Belt wheels sit on the square ends of short countershafts, and this part keeps each wheel pressed home against its bearing.

1. The wheel has a round recess in its outer face, 15 mm across and 2 mm deep. In the recess floor is a 7 mm square hole.
2. The shaft's square ends 0.5 mm below that floor and has an M4 thread in its end, 10.5 mm deep.
3. The clamping force must go into the wheel, never into the shaft's end.
4. A fixed cover lies 1.5 mm beyond the wheel's outer face. Nothing that turns may touch it.
5. The part turns with the wheel, indoors and dry.
6. Four per arm, 400 a year.

With only 1.5 mm between wheel and cover, a cap head on top of a washer has no room. The screw is therefore an M4 countersunk one, sunk flush. Its 90° head is 9 mm across and 2.5 mm deep, so the washer is 2.5 mm thick. It stands 0.5 mm out of the recess and clears the cover by 1 mm.

The 14 mm diameter drops into the 15 mm recess and reaches well past the square's corners, which are 9.9 mm apart. The face bears on about 92 mm² of wheel and bridges the 0.5 mm gap over the shaft, so the screw always clamps the wheel.

It is turned from stainless 303 bar in one set-up, countersink included. The steel needs no coating indoors.

The part in FreeCAD (millimetres):

```python
"""Wheel washer. Its outer, countersunk face looks down at z = -13; the face that bears on the recess floor is at z = -10.5."""

import FreeCAD as App
import Part
from FreeCAD import Vector

CLEARANCE = {2.5: 2.9, 3: 3.4, 4: 4.5, 5: 5.5, 8: 9}
SUNK_HEAD = 2.24  # ISO 10642, in thread diameters
START, END = -13, -10.5
DIAMETER = 14
EDGE = 0.3


def countersunk(shape, size, start, depth):
    """Cut a 90 degree countersunk hole upwards from a face that looks down."""
    place = Vector(0, 0, start)
    sink_radius = SUNK_HEAD * size / 2
    hole = Part.makeCylinder(CLEARANCE[size] / 2, depth, place)
    sink = Part.makeCone(sink_radius, 0, sink_radius, place)
    return shape.cut(hole).cut(sink)


washer = Part.makeCylinder(DIAMETER / 2, END - START, Vector(0, 0, START))
rims = [e for e in washer.Edges if isinstance(e.Curve, Part.Circle)]
washer = washer.makeChamfer(EDGE, rims)
washer = countersunk(washer, 4, START, END - START)

result = washer
Part.show(result)
```
